This piece anchors a small garden spotlight in damp soil and carries its bracket; 50,000 are needed a year. Take the centre of its top face as datum: a flat steel strip 14 mm wide lies across that face, held by one M4 screw on the vertical axis that reaches 7 mm below it, and the strip is turned about the screw to aim the light, then clamped. At least 140 mm must stand in the soil. The owner pushes it in by hand, beside the strip, with up to 300 N as far as 16.5 mm off the axis. Later a knock of 50 N may strike the lamp 100 mm above the datum. Rain falls on the top face, and the rest stays in wet ground all year.

Pushing sets the shape: little soil to displace, but stiff against 300 × 16.5 = 4.95 N m. Four ribs, 2.8 mm thick at the root, taper from a 31 mm span to a 3.2 mm tip. Half way in, their section modulus is about 118 mm³, so the stress is 42 MPa against about 160 MPa yield for die-cast A380. The thin tip would not bear the full off-centre push, so planting must start gently.

The 43 mm disc leaves 14.5 mm on each side of the strip to press on, and 162 mm of the 165 mm length lies below it.

At 50,000 a year die casting pays for its die, which parts through two ribs. A solid 23.5 mm hub would cast porous, so a slide cores it to a 2.5 mm wall round an 8 mm screw boss. That pocket would hold rain, so two drains of about 3 mm pierce its floor. The M4 thread is 9 mm deep for the screw's 7 mm. Four small flats on two of the ribs take the ejector pins. Powder coat protects it.

The part in CadQuery (millimetres):

```python
"""Spike. z runs up from its tip; the brief's datum, the centre of the top face, is at z = 165."""

from math import radians, tan
import cadquery as cq

WALL = 2.5
DRAFT = 2
SPIKE_TAP = (4, 0.7, 9, 13)
SPIKE_L, DISC_D, DISC_T, DISC_EDGE = 165, 43, 3.2, 1.5
HUB_D, HUB_L, HUB_CONE = 23.5, 16, 5.5
RIB_SPAN, TIP_D, RIB_T = 31, 3.2, 2.8
SPIKE_BOSS_D = 8  # the hub is cored out round this boss
DRAIN_D, DRAIN_R = 3, 6.3  # two holes let rain out of the cored hub
EJECTOR_X, EJECTORS = 6.6, [(136, 4), (111, 2.5)]  # height and diameter of each flat
EJECTOR_Y, EJECTOR_RIM_Y, EJECTOR_RIM_W = 1, 1.6, 0.9  # the flat and the raised ring round it
POINT = tan(radians(31))  # of a 118 degree drill


def half_section(*corners):
    """A section to revolve about z, through corners (r, z) or (r, z, fillet radius)."""
    points = [c[:2] for c in corners]
    section = cq.Sketch().polygon(points + points[:1])
    for r, z, radius in (c for c in corners if len(c) == 3):
        section = section.vertices(cq.selectors.NearestToPointSelector((r, z, 0))).fillet(radius).reset()
    return cq.Workplane("XZ").placeSketch(section)


def blind_hole(thread, pitch, tapped, drilled):
    """A tapped hole with its drill point, from z = 0 downward."""
    drill = (thread - pitch) / 2
    return half_section((0, 0), (thread / 2, 0), (thread / 2, -tapped), (drill, -tapped), (drill, -drilled),
                        (0, -drilled - drill * POINT)).revolve()


def spike_pocket():
    """The ring that is cored out of the hub, with its drains on either side of the +Y rib"""
    inner, outer, floor = SPIKE_BOSS_D / 2, HUB_D / 2 - WALL, SPIKE_L - HUB_L
    pocket = half_section((inner, SPIKE_L), (inner + 0.6, floor - 0.5, 1), (outer - 0.6, floor + 1, 1),
                          (outer, SPIKE_L)).revolve()
    drain = cq.Solid.makeCone(DRAIN_D / 2 - 0.2, DRAIN_D / 2 + 0.1, HUB_CONE + 2,
                              pnt=cq.Vector(DRAIN_R, 0, floor - HUB_CONE))
    for angle in (45, 135):
        pocket = pocket.union(drain.rotate(cq.Vector(0, 0, 0), cq.Vector(0, 0, 1), angle))
    return pocket


def spike_body():
    """Four ribs trimmed to a cone, under a hub and a disc."""
    under, hub_end = SPIKE_L - DISC_T, SPIKE_L - HUB_L
    reach = RIB_SPAN / 2 + 1
    root, end = RIB_T / 2, RIB_T / 2 - reach * tan(radians(DRAFT))
    ribs = (
        cq.Workplane("XY")
        .polyline([(root, 0), (end, reach), (-end, reach), (-root, 0), (-end, -reach), (end, -reach)])
        .close()
        .extrude(under)
    )
    spike = (
        ribs.union(ribs.rotate((0, 0, 0), (0, 0, 1), 90))
        .edges("|Z")
        .edges(cq.selectors.BoxSelector((-RIB_T, -RIB_T, 0), (RIB_T, RIB_T, under)))
        .fillet(0.8)
    )
    spike = spike.intersect(
        half_section((0, 0), (TIP_D / 2, 0, 1.2), (RIB_SPAN / 2, under), (0, under)).revolve()
    )
    spike = spike.union(
        half_section((0, hub_end - HUB_CONE), (HUB_D / 2, hub_end, 1), (HUB_D / 2, under - 1, 0.8),
                     (DISC_D / 2, under, DISC_EDGE), (DISC_D / 2, SPIKE_L, DISC_EDGE), (0, SPIKE_L)).revolve()
    )
    # Flats for the ejector pins, each sunk in a raised ring
    rise = EJECTOR_RIM_Y - EJECTOR_Y
    out = cq.Vector(0, -1, 0)
    for z, d in EJECTORS:
        for x in (-EJECTOR_X, EJECTOR_X):
            center = cq.Vector(x, -EJECTOR_Y, z)
            ring = cq.Solid.makeCone(d / 2 + EJECTOR_RIM_W + rise, d / 2 + EJECTOR_RIM_W, rise, pnt=center, dir=out)
            flat = cq.Solid.makeCone(d / 2, d / 2 + rise / 2, rise, pnt=center, dir=out)
            spike = spike.union(ring).cut(flat)
    return spike


result = (
    spike_body()
    .cut(spike_pocket())
    .cut(blind_hole(*SPIKE_TAP).translate((0, 0, SPIKE_L)))
)
```
